A solar panel on the rover has a glass laminate of 10.5 kg, bonded to a welded rectangular frame 1,370 × 910 mm outside. Design the members along its front and rear edges, two a year.

At each corner the member meets a side member 20 mm wide and 40 deep, whose end is cut at 45°. Only the side members are held up, by ribs welded between them, so yours spans the full width. The laminate's edge lies 4 mm inside the frame's outer face, bonded with silicone on top. A 1.5 mm backing sheet is screwed on underneath with M3 screws, 10 mm in from the outer face, at 190 and 560 mm either side of the middle.

Reckon with a 3 g jolt of a third of the glass, which is a long edge's share, and with someone lifting the panel by the middle of this edge, 200 N. Glass dislikes bending.

Stiffness comes first, because the glass follows whatever the frame does. I use 6061-T6 box section, 20 × 40 mm with a 3 mm wall, standing on edge. Its second moment is 60,800 mm⁴. The jolt, 103 N spread along the bar but heaviest toward its middle, bends it by 1.0 mm; a 200 N lift at the middle bends it by 2.6 mm, at 23 MPa.

The bar is sawn to 1,370 mm with a 45° mitre at each end, so the corners close and no open tube end collects water. It is then welded to the side members.

Sixteen millimetres of its top face lie under the laminate for the silicone. The 3 mm wall also settles the backing screws: four M3 threads tapped straight through the lower face have six turns each, enough for a light sheet, and need no inserts.

The part in build123d (millimetres):

```python
"""Panel long bar."""

from build123d import *

UP = (0, 0, 1)
SIDES = (1, -1)
PITCH = {2: 0.4, 3: 0.5, 4: 0.7, 5: 0.8, 6: 1.0, 8: 1.25}  # metric coarse threads
PANEL_W = 1370
PANEL_Y = (472, 1382)
PANEL_BAR = (20, 40, 3)
PANEL_L = PANEL_Y[1] - PANEL_Y[0]
BACKING_SCREWS = [(s * (PANEL_W - PANEL_BAR[0]) / 2, y) for s in SIDES for y in (-380, 0, 380)] + [(x, s * (PANEL_L - PANEL_BAR[0]) / 2) for s in SIDES for x in (-560, -190, 190, 560)]
HOLES = []  # hole table of what has been built, from which the shop's programs drill


def outline(points, plane=Plane.XY):
    """A closed outline; a third number rounds that corner."""
    with BuildSketch(plane) as sketch:
        with BuildLine():
            Polyline(*[p[:2] for p in points], close=True)
        make_face()
        for p in points:
            if len(p) > 2:
                fillet(sketch.vertices().sort_by_distance((*p[:2], 0))[0], p[2])
    return sketch.sketch


def pads(points, w, h, r=0, plane=Plane.XY):
    with BuildSketch(plane) as sketch:
        with Locations(*points):
            if not r:
                Rectangle(w, h)
            elif 2 * r >= min(w, h):
                SlotOverall(max(w, h), min(w, h), rotation=0 if w > h else 90)
            else:
                RectangleRounded(w, h, r)
    return sketch.sketch


def sink(points, way, steps, **hole):
    """Takes a round form, given as (diameter, depth) steps, out of the part at each point."""
    edge = [(0, 0), *[(d / 2, z) for d, z in steps]]
    form = Solid.revolve(Face(Wire.make_polygon([(r, 0, z) for r, z in edge])), 360, Axis.Z)
    add([form.moved(Plane(p, z_dir=way).location) for p in points], mode=Mode.SUBTRACT)
    HOLES.extend(dict(at=tuple(p), way=tuple(way), **hole) for p in points)


def tap(points, way, m, depth, through=False):
    core, floor = round(m - PITCH[m] + 0.01, 1), depth + 2.5 * PITCH[m]
    tip = [(0, depth)] if through else [(core, depth), (core, floor), (0, floor + 0.3 * core)]
    sink(points, way, [(m, 0), (m, depth), *tip], d=core, depth=depth if through else floor, tap=m, thread=depth, blind=not through)


length = PANEL_W
screws = [x for x, y in BACKING_SCREWS if y > 400]

w, h, t = PANEL_BAR
with BuildPart() as bar:  # mitred; its outer face lies at -y
    extrude(outline([(-length / 2, -w / 2), (length / 2, -w / 2), (length / 2 - w, w / 2), (w - length / 2, w / 2)]), h)
    extrude(pads([(0, h / 2)], w - 2 * t, h - 2 * t, plane=Plane.YZ), length, both=True, mode=Mode.SUBTRACT)
    tap([(x, 0, 0) for x in screws], UP, 3, t, through=True)

result = bar.part
```
